A corner post of a welded, glazed chamber carries a door of about 5 kg and 754 mm width on two hinges. The post stands between a deck and a filter shelf 655 mm apart. Horizontal rails 50 deep and 25 high are welded to it at both ends. Measured from its mid-height and from the edge beside the door opening, the hinges' M5 screws enter its front face 12.5 in, at heights of ±185 and ±215. The chamber is wet with water-borne coating, and ten posts are needed a year.

The door's weight acts 377 mm from its edge, which is 18.5 N m, or 46 N of pull at hinges 400 mm apart. That hardly loads any tube: in a 50 × 50 × 2 section (5,900 mm³) it is about 3 MPa. So the rails set the size: a 50 mm square post gives their full depth a face to be welded to.

I take 304 tube because of the wet, saw it to 655 mm and drill it in a jig. A 2 mm wall holds only two and a half M5 threads, so the four holes are 7.1 mm, for rivet nuts. They go through the front wall only. The pattern is symmetrical about mid-height, so the same post turned end for end serves a door of the other hand.

The model, in FreeCAD:

```python
"""Chamber hinge post. The origin is on its axis at mid-height, 25 mm from the edge beside the door opening, which is at +x; the front is at -y, and z points up."""

import FreeCAD as App
import Part
from FreeCAD import Vector

DECK_Z = 1140
BAND_Z = 1795
TUBE_WALL = 2
POST = 50
POST_R = 3
CHAMBER_H = BAND_Z - DECK_Z
DOOR_GAP = 3
GLAZED_HINGES = (-200, 200)
HINGE_SCREW, HINGE_PITCH = 14, 30
RIVET_NUT_HOLE = {4: 6.1, 5: 7.1}


def drill(shape, normal, points, d, depth):
    inward = normal * -1
    return shape.cut([Part.makeCylinder(d / 2, depth, Vector(*point), inward) for point in points])


def rounded_bar(width, height, radius, length):
    bar = Part.makeBox(width, height, length, Vector(-width / 2, -height / 2, -length / 2))
    corners = [e for e in bar.Edges if abs(e.BoundBox.ZLength - length) < 0.01]
    return bar.makeFillet(radius, corners)


def tube(width, height, radius, length):
    outer = rounded_bar(width, height, radius, length)
    inner = rounded_bar(width - 2 * TUBE_WALL, height - 2 * TUBE_WALL, radius - TUBE_WALL, length)
    return outer.cut(inner)


HINGE_RISES = [side * HINGE_PITCH / 2 for side in (-1, 1)]
HINGE_INTO_POST = HINGE_SCREW - DOOR_GAP / 2
normal = Vector(0, -1, 0)
points = [(POST / 2 - HINGE_INTO_POST, -POST / 2, hinge + rise) for hinge in GLAZED_HINGES for rise in HINGE_RISES]
d = RIVET_NUT_HOLE[5]

post = tube(POST, POST, POST_R, CHAMBER_H)
post = drill(post, normal, points, d, TUBE_WALL)

result = post
Part.show(result)
```
